The last gear and wheel shaft of a toy car's gearbox are to be one part, 40,000 a year. Heights are in mm from the gearbox's joint plane, outward positive.

- Inner bearing: 4.22 bore at -1.15, narrowing 0.6° a side to a closed end at -8.2.
- An idling gear sits on the same journal from -1.15 to 4.8; its bore widens from 4.22 to 4.35.
- Outer bearing: 5.55 bore, from 8.2 to 10.4.
- Driving pinion: nylon, 10 teeth, module 0.75, 25°, shift +0.2, tip 9.25, from 4.6 to 8, centre 11.25 away. Ratio 2:1.
- Wheel: standard hobby fit, 5.4 across and 3.7 over two flats, gripping from 13.25 to 19.4.

A child can force the wheel with 0.15 N m, lean 30 N on the tyre at 21.9, and push the wheel on with 60 N. The gearbox is greased.

Gear, journal and wheel seat are moulded together in acetal, which runs well against the nylon pinion and needs no separate bearings.

The gear has 20 teeth over 2.8 mm of face. Forcing the wheel puts 0.15 / 0.0075 = 20 N on them, about 20 / (2.8 x 0.75 x 0.3) = 32 MPa.

The weakest section is where the flats begin, at 10.6. There the tyre load bends it with 30 x 11.3 = 339 N mm on a section modulus of about 10 mm³, or 33 MPa. Two slides form the flats, so that they stay parallel.

The journal tapers from 4.2 to 3.94 mm, both for release and to follow the bores. It ends at -7.5, clear of the closed end. Blind holes of 1.9 and 1.6 mm core the two ends, which keeps the walls even and limits sinking. A solid plug, 2.5 mm long, stays between them at the gear's back.

The model, in CadQuery:

```python
"""Output shaft."""

import math
import cadquery as cq

draft = 1
slim_draft = 0.6
coarse = (0.75, 25)
backlash, root_round = 0.1, 0.3  # the root's radius is in modules
large_teeth = 20
small_shift = 0.2
output_back, output_face, output_collar = 5, 7.8, 8
journal_d, journal_end, journal_core = 4.2, -7.5, 1.6
collar_d = 7.4
shaft_d, shaft_flats, shaft_end, flat_l = 5.4, 3.7, 19.4, 8.8  # the TT gearmotor's double-flat shaft
shaft_hole = 1.9


def lean(height, angle=draft):
    return height * math.tan(math.radians(angle))


def polar(r, angle):
    return r * math.cos(math.radians(angle)), r * math.sin(math.radians(angle))


def drafted_pin(d, length):
    """A round hole or stud that stands on z = 0 and narrows upward from d."""
    return cq.Workplane(obj=cq.Solid.makeCone(d / 2, d / 2 - lean(length, slim_draft), length))


def double_flat(plane, d, flats):
    r, y = d / 2, flats / 2
    x = math.sqrt(r**2 - y**2)
    return (
        plane.moveTo(-x, -y)
        .lineTo(x, -y)
        .threePointArc((r, 0), (x, y))
        .lineTo(-x, y)
        .threePointArc((-r, 0), (-x, -y))
        .close()
    )


def rounded_corner(before, corner, after, radius):
    """The start, middle and end of the arc that rounds a corner."""
    corner = cq.Vector(*corner)
    u = (cq.Vector(*before) - corner).normalized()
    v = (cq.Vector(*after) - corner).normalized()
    half = u.getAngle(v) / 2
    reach = radius / math.tan(half)
    middle = corner + (u + v).normalized() * (radius / math.sin(half) - radius)
    return [(p.x, p.y) for p in (corner + u * reach, middle, corner + v * reach)]


def involute_teeth(plane, form, teeth, shift):
    """A spur gear's outline with rounded roots, and one tooth on x."""
    module, alpha = form[0], math.radians(form[1])
    pitch_r = module * teeth / 2
    base_r, root_r = pitch_r * math.cos(alpha), pitch_r - module * (1.25 - shift)
    tip_r = pitch_r + module * (1 + shift)
    thickness = module * (math.pi / 2 + 2 * shift * math.tan(alpha)) - backlash / 2

    def half_angle(r):
        roll = math.acos(min(base_r / r, 1))
        return math.degrees(thickness / (2 * pitch_r) + math.tan(alpha) - alpha - math.tan(roll) + roll)

    start_r = max(base_r, root_r + 1.2 * root_round * module)
    radii = (start_r, (start_r + tip_r) / 2, tip_r)
    outline = plane.moveTo(*polar(root_r, -180 / teeth))
    for k in range(teeth):
        turn = k * 360 / teeth
        rise, fall = ([polar(r, turn + side * half_angle(r)) for r in radii] for side in (-1, 1))
        rise_foot, fall_foot = (polar(root_r, turn + side * half_angle(root_r)) for side in (-1, 1))
        root_start, root_end = (polar(root_r, turn + side * 180 / teeth) for side in (-1, 1))
        rise_round = rounded_corner(root_start, rise_foot, rise[0], root_round * module)
        fall_round = rounded_corner(fall[0], fall_foot, root_end, root_round * module)
        outline = (
            outline.lineTo(*rise_round[0])
            .threePointArc(rise_round[1], rise_round[2])
            .lineTo(*rise[0])
            .threePointArc(rise[1], rise[2])
            .lineTo(*fall[2])
            .threePointArc(fall[1], fall[0])
            .lineTo(*fall_round[0])
            .threePointArc(fall_round[1], fall_round[2])
            .lineTo(*root_end)
        )
    return outline.close()


shaft = involute_teeth(
    cq.Workplane("XY", origin=(0, 0, output_back)), coarse, large_teeth, -small_shift
).extrude(output_face - output_back)
shaft = shaft.union(
    drafted_pin(journal_d, output_back - journal_end)
    .rotate((0, 0, 0), (1, 0, 0), 180)
    .translate((0, 0, output_back))
)
for d, start, end in ((collar_d, output_face, output_collar), (shaft_d, output_collar, shaft_end - flat_l)):
    shaft = shaft.union(cq.Workplane("XY", origin=(0, 0, start)).circle(d / 2).extrude(end - start))
shaft = shaft.union(
    double_flat(cq.Workplane("XY", origin=(0, 0, shaft_end - flat_l)), shaft_d, shaft_flats).extrude(flat_l)
)
shaft = shaft.faces("<Z or >Z").edges().chamfer(0.3)
shaft = shaft.cut(
    drafted_pin(shaft_hole, shaft_end - output_back - 1.5)
    .rotate((0, 0, 0), (1, 0, 0), 180)
    .translate((0, 0, shaft_end))
)
shaft = shaft.cut(drafted_pin(journal_core, output_back - journal_end - 1).translate((0, 0, journal_end)))

result = shaft
```
